- Closes the far end of a ball screw module and holds the screw's free end, which must be able to grow with heat. 600 a year.
- Datum: x from the centre plane, z from the mounting face.
- Bearing 10 x 26 x 8 on the screw axis, z 39.
- Base: seat at z 6, 89.8 wide, 20.5 usable length; M5 screws from below at x ±31, 4 mm dowels at x ±21.
- Side covers: deck underside at z 56.5, top at z 60, slot between x ±30; M3 screws at x ±41.5.
- Sealing band on top at z 60, clamped by M4 at x ±23.
- Inner face: two buffers with M4 studs, x ±33, z 47.5; a crash brings about 2,200 N in all.
- Outer face: end plate, 8 thick, with an M6 screw at x −9, z 11.5. Its G1/4 fitting at x −31, z 37 may have a 13 mm stud and must draw air from inside.

At this number a block with holes in four faces is milled from 6061-T6 plate. It is 89 wide and 20 thick, which fills the seat's usable length.

**Bearing.** The 26 mm seat runs straight through, with no shoulder. The 8 mm bearing can slide along it as the screw lengthens, and one straight bore is all it needs. A 0.5 lead-in guides the ring in.

**Air.** A 10 mm way passes through at the fitting. Its outer 5 mm are opened to 14, so with the 8 mm end plate a 13 mm stud has room.

**Top.** Shoulders at z 56.5 carry the cover decks. A 59 mm neck fills the slot between them up to z 60 and holds the band's clamp screws.

**Crash load.** Two dowels take it in shear: 2,200/(2·12.6) = 87 N/mm². The tipping moment goes to the M5 foot screws, shared with covers and end plate; that needs a test.

CAD program (OpenSCAD, mm):

```openscad
// Idle bracket.

$fn = 96;

AXIS_Z = 39;  // ball screw
INSIDE_X = 45;
SEAT_Z = 6;
DECK_Z = 60;
DECK_T = 3.5;
SLOT_X = 30;
DECK_SCREW_X = 41.5;
BRACKET_T = 20;
BRACKET_X = INSIDE_X - 0.5;
BRACKET_NECK_X = SLOT_X - 0.5;
FOOT_SCREW_X = 31;
DOWEL_X = 21;
DOWEL_D = 4;
IDLE_D = 26;
BUMPER_X = 33;
BUMPER_Z = 47.5;
AIR_WAY_D = 10;
LEAD_IN = 0.5;  // at the bearing seat's inner mouth
CLAMP_SCREW_X = 23;
END_SCREW_X = -9;
END_SCREW_Z = 11.5;
AIR_X = -31;
AIR_Z = 37;

// Rotations that turn +z to a face's outward normal
UP = [0, 0, 0];
DOWN = [180, 0, 0];
FRONT = [90, 0, 0];
BACK = [-90, 0, 0];

BOTH = [-1, 1];
PITCH = [[3, 0.5], [4, 0.7], [5, 0.8], [6, 1]];
CORE = [[3, 2.5], [4, 3.3], [5, 4.2], [6, 5]];

FACE_Y = BRACKET_T / 2;
eps = 0.01;

// A hole down from its mouth at the origin
module drill(d, depth) {
    translate([0, 0, -depth])
        cylinder(d = d, h = depth + eps);
}

// A blind thread, with the drill that goes first
module tapped(m, depth) {
    drill(m, depth);
    drill(lookup(m, CORE), depth + 2 * lookup(m, PITCH));
}

// A blind reamed hole, with the drill that goes first
module reamed(d, depth) {
    drill(d, depth);
    drill(d - 0.2, depth + 1);
}

// A box between the limits on each axis.
module box(x, y, z) {
    translate([x[0], y[0], z[0]])
        cube([x[1] - x[0], y[1] - y[0], z[1] - z[0]]);
}

module bracket_top() {
    for (s = BOTH) {
        // band clamp screws
        translate([s * CLAMP_SCREW_X, 0, DECK_Z]) rotate(UP) tapped(4, 10);
        // deck screws
        translate([s * DECK_SCREW_X, 0, DECK_Z - DECK_T]) rotate(UP) tapped(3, 7.5);
    }
}

module bracket_foot() {
    for (s = BOTH) {
        // foot screws
        translate([s * FOOT_SCREW_X, 0, SEAT_Z]) rotate(DOWN) tapped(5, 11.5);
        // dowels
        translate([s * DOWEL_X, 0, SEAT_Z]) rotate(DOWN) reamed(DOWEL_D, 7);
    }
}

module bumper_taps() {
    for (s = BOTH)
        translate([s * BUMPER_X, FACE_Y, BUMPER_Z]) rotate(BACK) tapped(4, 9.5);
}

// floating bearing: housing seat 6000
module idle_seat() {
    translate([0, FACE_Y, AXIS_Z]) rotate(BACK) {
        drill(IDLE_D, BRACKET_T + eps);
        translate([0, 0, -LEAD_IN])
            cylinder(d1 = IDLE_D, d2 = IDLE_D + 2 * (LEAD_IN + eps), h = LEAD_IN + eps);
    }
}

// suction way
module air_way() {
    translate([AIR_X, -FACE_Y, AIR_Z]) rotate(FRONT) {
        drill(AIR_WAY_D, BRACKET_T + eps);
        drill(14, 5);  // room for a G1/4 stud of full length
    }
}

// end plate screw
module end_tap() {
    translate([END_SCREW_X, -FACE_Y, END_SCREW_Z]) rotate(FRONT) tapped(6, 13.5);
}

difference() {
    union() {
        box([-BRACKET_X, BRACKET_X], [-FACE_Y, FACE_Y], [SEAT_Z, DECK_Z - DECK_T]);
        box([-BRACKET_NECK_X, BRACKET_NECK_X], [-FACE_Y, FACE_Y], [SEAT_Z, DECK_Z]);
    }
    bracket_top();
    bracket_foot();
    idle_seat();
    air_way();
    end_tap();
    bumper_taps();
}
```
